A satellite receiver rides on a thin mast above a drone's deck, away from the power wiring, and this piece holds the mast upright. The mast is a 4 mm tube, and its lower end stands 3 mm above the deck. The receiver weighs 17 g and its middle is 84 mm above the deck. In flight that is nothing, but people catch it with a sleeve, so allow a 5 N push sideways at the receiver.

The deck is a 2 mm plate, reachable from both sides before it is mounted. From the mast's axis there is room for 20 mm forward, 18 mm aft and 16 mm to either side. The receiver contains a compass, so keep large pieces of steel away. We build five a year.

A sleeve's tug decides this piece: 5 N at 84 mm is 0.42 N m at the deck. I print it in PA12 powder, which is non-magnetic and needs no tooling.

The mast is bonded into a socket 14 mm deep, three and a half times its diameter, so it stands straight. The bore is 4.3 mm, which leaves room for epoxy, and its mouth flares to help the mast in. The 3 mm floor below it sets the mast's height.

Outside, the socket is a cone, 11 mm across at the base and 8 mm at the top, because the bending grows downward. A push of 5 N gives about 8 MPa at its mouth and 3 MPa at its base, against 48 MPa for the nylon.

The flange is a 32 x 12 mm slot shape, 3 mm thick, with an M2.5 screw on each side, 20 mm apart. It reaches 16 mm from the axis, inside the room both ways.

The model, in build123d:

```python
"""Mast foot."""

from build123d import *

BOND = 0.3
LEAD_IN = 0.5
M25_PRINTED = 2.9
MAST_D = 4
MAST_SEAT = 3
MAST_PITCH = 20
ON = (Align.CENTER, Align.CENTER, Align.MIN)
CUT = Mode.SUBTRACT


def mouth(d):
    """The lead-in of a bore that starts on z = 0 and runs to -z."""
    return Solid.make_cone(d / 2 - 0.1, d / 2 + LEAD_IN, LEAD_IN + 0.1, Plane.XY.offset(-LEAD_IN - 0.1))


with BuildPart() as part:
    with BuildSketch():
        SlotCenterToCenter(MAST_PITCH, 12)
    extrude(amount=MAST_SEAT)
    with Locations((0, 0, MAST_SEAT)):
        Cone(5.5, 4, 14, align=ON)
    with Locations((0, 0, MAST_SEAT + 14)):
        Hole((MAST_D + BOND) / 2, 14)
        add(mouth(MAST_D + BOND), mode=CUT)
    with GridLocations(MAST_PITCH, 0, 2, 1):
        Hole(M25_PRINTED / 2)

result = part.part
```
